For launch, a satellite's tape whip is bent over the edge of the top plate. This piece holds it there and lets it go on command.

- Datum: centre of the plate's outer face. The plate ends at x = 115; solar cells cover it up to x = 100, and those on the side reach x = 116 below it.
- The 10 mm wide tape passes (120, 0, 3), sloping down and outward at 52 degrees. A hole in it, 4 mm further down, takes a 2 mm peg.
- A 0.4 mm polyethylene line ties the tape at 20 N. A resistor, 2.4 mm in diameter and 6.3 mm long, melts it with 2.6 W for up to 10 s.
- The resistor's supply pins stand at x = 104.5, y = 7.5 and 13.
- M3 threads in the plate at (105.5, 0) and (105.5, -9).
- Both line ends must stay aboard.
- Four a year, for vacuum.

The resistor must melt the line but not its support. PPSU stays hard well above polyethylene's melting point, and a few pieces a year are best milled from plate.

A 3 mm foot starts at x = 101, just clear of the cells. A finger 4 mm thick, 28 mm wide and 16 mm long slopes down at 52 degrees under the tape. The R4.5 fillet beneath it begins just outside the plate's edge. The foot's corner inside x = 111 and beyond y = 4.5 is cut away for the supply pins.

The peg's seat is 2.05 mm, 4 mm down the face. The line crosses 10 mm down, between 1.2 mm eyes at y = -6.5 and 10.5, over both tape and resistor. Knots behind the eyes keep the pull in this piece, but hold one way only: once the line has melted, either end could slip back out of its eye, knot and all. So each knot is covered with a drop of low-outgassing epoxy that bonds it to the back of the finger, and both cut ends stay. The resistor's bed is 2.1 mm deep, so it stands 0.3 mm proud and the line presses on it.

The part in CadQuery (millimetres):

```python
"""Whip saddle. Its face is z = 0, and the folded whip lies on it along x. The tie is knotted behind both eyes, so its pull ends in the saddle; the knots are bonded there, so that both cut ends stay."""

import math
import cadquery as cq

CLEAR = {2.5: 2.9, 3: 3.4, 4: 4.5, 5: 5.3}
SINK = {3: 6.72, 4: 8.96}
WHIP_FOLDED = 142
SADDLE_X, SADDLE_L, SADDLE_W, SADDLE_T, SADDLE_R = 120, 16, 28, 4, 4.5  # its sloping face begins at this x, beyond the plate's edge
SADDLE_HEEL, SADDLE_FOOT_T, SADDLE_NOTCH = 101, 3, (111, 4.5)  # its foot, and the corner that is left free for the feed-throughs
SADDLE_SCREWS = [(105.5, 0), (105.5, -9)]
PEG_AT = 4
PEG_SEAT = 2.05
LASHING_AT, EYES_Y, EYE_D = 10, (-6.5, 10.5), 1.2  # the whip's tie crosses the face here, from eye to eye
RELEASE_Y = (7.5, 13)
BED_W = 2.5
BED_DEPTH = 2.1

SADDLE_FACE = cq.Location((SADDLE_X, 0, SADDLE_FOOT_T), (0, WHIP_FOLDED - 90, 0))
EYES = [(LASHING_AT, y) for y in EYES_Y]


def on_saddle(along, y, above):
    """A point so far down the saddle's face and above it, seen from the middle of the top plate."""
    return cq.Vector((SADDLE_FACE * cq.Location((along, y, above))).toTuple()[0])


def saddle_at_height(z, y, above):
    """Where a line that runs so far above the saddle's face is z over the top plate."""
    return on_saddle((z - on_saddle(0, y, above).z) / math.cos(math.radians(WHIP_FOLDED)), y, above)


def saddle_body():
    """The foot on the top plate, which is z = 0 here, and the finger that slopes down beyond its edge."""
    root = saddle_at_height(0, 0, -SADDLE_T)
    finger = [root, on_saddle(SADDLE_L, 0, -SADDLE_T), on_saddle(SADDLE_L, 0, 0), on_saddle(0, 0, 0)]
    return (
        cq.Workplane("XZ")
        .polyline([(SADDLE_HEEL, SADDLE_FOOT_T), (SADDLE_HEEL, 0)] + [(p.x, p.z) for p in finger])
        .close()
        .extrude(SADDLE_W / 2, both=True)
        .edges(cq.selectors.NearestToPointSelector(root.toTuple()))
        .fillet(SADDLE_R)
    )


def saddle_notch():
    return (
        cq.Workplane("XZ", origin=(0, SADDLE_NOTCH[1], 0))
        .center(SADDLE_NOTCH[0] - SADDLE_W / 2, SADDLE_FOOT_T / 2)
        .rect(SADDLE_W, SADDLE_W)
        .extrude(-SADDLE_W)
    )


# as it sits on the top plate
saddle = (
    saddle_body()
    .cut(saddle_notch())
    .faces(">Z")
    .workplane(origin=(0, 0, SADDLE_FOOT_T))
    .pushPoints(SADDLE_SCREWS)
    .cskHole(CLEAR[3], SINK[3], 90)
)

release = cq.Workplane("XY").box(3 * SADDLE_L, BED_W, BED_DEPTH).translate((0, RELEASE_Y[0], -BED_DEPTH / 2))

# turned so that its face is z = 0
result = (
    cq.Workplane(obj=saddle.val().moved(SADDLE_FACE.inverse))
    .cut(release)
    .pushPoints(EYES)
    .hole(EYE_D)
    .pushPoints([(PEG_AT, 0)])
    .hole(PEG_SEAT)
)
```
